Behind the coils of a 10 kV transformer, slanting copper rods in paper sleeves of 10 mm diameter cross an upright support. Design that support.

It hangs on two M10 studs, 285 mm above and below its middle. The upper stud sinks by up to 5 mm when the coils are pressed. The second support in each unit is the same piece turned end for end, so either end may be on top.

Measure along the support from its middle, and angles anticlockwise from its length, seen from the rear. The front sleeve crosses at -35 mm and 141.3°, with its axis 12 mm in front of the studs' mid-plane for the support. The rear sleeve crosses at +111 mm and 58.0°, 12 mm behind that plane. Rods of different phases are 10 kV apart and push with under 10 N in a fault; their sleeves are glued to the support. All is dried hot and stands in oil. 600 a year.

Wood suits a long insulating bar with light loads. Densified wood keeps its shape through drying and takes oil, and a router cuts everything from a planed batten.

The batten is 620 x 30 x 28 mm. Its faces lie 14 mm from the mid-plane, so a sleeve whose axis is at 12 needs a notch 7 mm deep: the sleeve's inner side then rests on the floor. Each notch is 10.2 mm wide for the 10 mm sleeve and runs at the rod's own angle. The two notches are on opposite faces and 146 mm apart along the batten, so 21 mm of wood remains behind each.

The stud holes are slots 11 mm wide whose centres run from 280 to 285 mm. Both ends have one, so the upper stud finds its 5 mm of travel whichever way up the batten is fitted.

The model, in FreeCAD:

```python
"""Delta batten. Hangs on two studs between the delta's rods, and holds a short one in its front and the long one in its back. Drawn lying along x, with its rear face up."""

import math

import FreeCAD as App
import Part
from FreeCAD import Vector

CLEAR = {4: 4.5, 5: 5.5, 8: 9, 10: 11, 12: 13.5, 16: 17.5, 20: 21}
LIMB_PITCH = 300
PRESS_TRAVEL = 5
COIL_H = 450
HV_H = 400
LEAD_OUT_Z = (COIL_H + HV_H) / 4
TERMINAL_OUT = 24  # its delta rod, behind the coil
DELTA_DROP = 25  # from a lead to the rod's first bend
DELTA_RISE = 2 * (LEAD_OUT_Z - DELTA_DROP)
DELTA_SLEEVE_D = 10
SHORT_DELTA = (LIMB_PITCH, TERMINAL_OUT)  # sideways reach from coil to coil, distance behind the coils
LONG_DELTA = (-2 * LIMB_PITCH, 2 * TERMINAL_OUT)
BATTEN_X = 178
BATTEN_L = 620
BATTEN_W = 30
BATTEN_T = 28
BATTEN_STUD_SPAN = 570
NOTCH_W = DELTA_SLEEVE_D + 0.2
NOTCH_DEPTH = (BATTEN_T + DELTA_SLEEVE_D + SHORT_DELTA[1] - LONG_DELTA[1]) / 2


def batten_notch(across):
    """Where a delta rod crosses a batten: the distance from its middle, and the angle to its length."""
    middle = LIMB_PITCH - abs(across) / 2
    return DELTA_RISE * (middle - BATTEN_X) / across, math.degrees(math.atan2(across, -DELTA_RISE))


def slot(x, length, width, z, height):
    """An upright slot along x, its middle at x, with length between the centres of its ends."""
    a, b, r = x - length / 2, x + length / 2, width / 2
    wire = Part.Wire([
        Part.LineSegment(Vector(a, -r, z), Vector(b, -r, z)).toShape(),
        Part.Arc(Vector(b, -r, z), Vector(b + r, 0, z), Vector(b, r, z)).toShape(),
        Part.LineSegment(Vector(b, r, z), Vector(a, r, z)).toShape(),
        Part.Arc(Vector(a, r, z), Vector(a - r, 0, z), Vector(a, -r, z)).toShape(),
    ])
    return Part.Face(wire).extrude(Vector(0, 0, height))


piece = Part.makeBox(BATTEN_L, BATTEN_W, BATTEN_T, Vector(-BATTEN_L / 2, -BATTEN_W / 2, -BATTEN_T / 2))

for (across, _), side in ((SHORT_DELTA, -1), (LONG_DELTA, 1)):
    along, angle = batten_notch(across)
    notch = Part.makeBox(3 * BATTEN_W, NOTCH_W, 2 * NOTCH_DEPTH, Vector(-1.5 * BATTEN_W, -NOTCH_W / 2, -NOTCH_DEPTH))
    notch.Placement = App.Placement(Vector(along, 0, side * BATTEN_T / 2), App.Rotation(Vector(0, 0, 1), angle))
    piece = piece.cut(notch)

# either slot takes the upper stud's whole travel
for side in (-1, 1):
    x = side * (BATTEN_STUD_SPAN - PRESS_TRAVEL) / 2
    piece = piece.cut(slot(x, PRESS_TRAVEL, CLEAR[10], -BATTEN_T, 2 * BATTEN_T))

result = piece
Part.show(result)
```
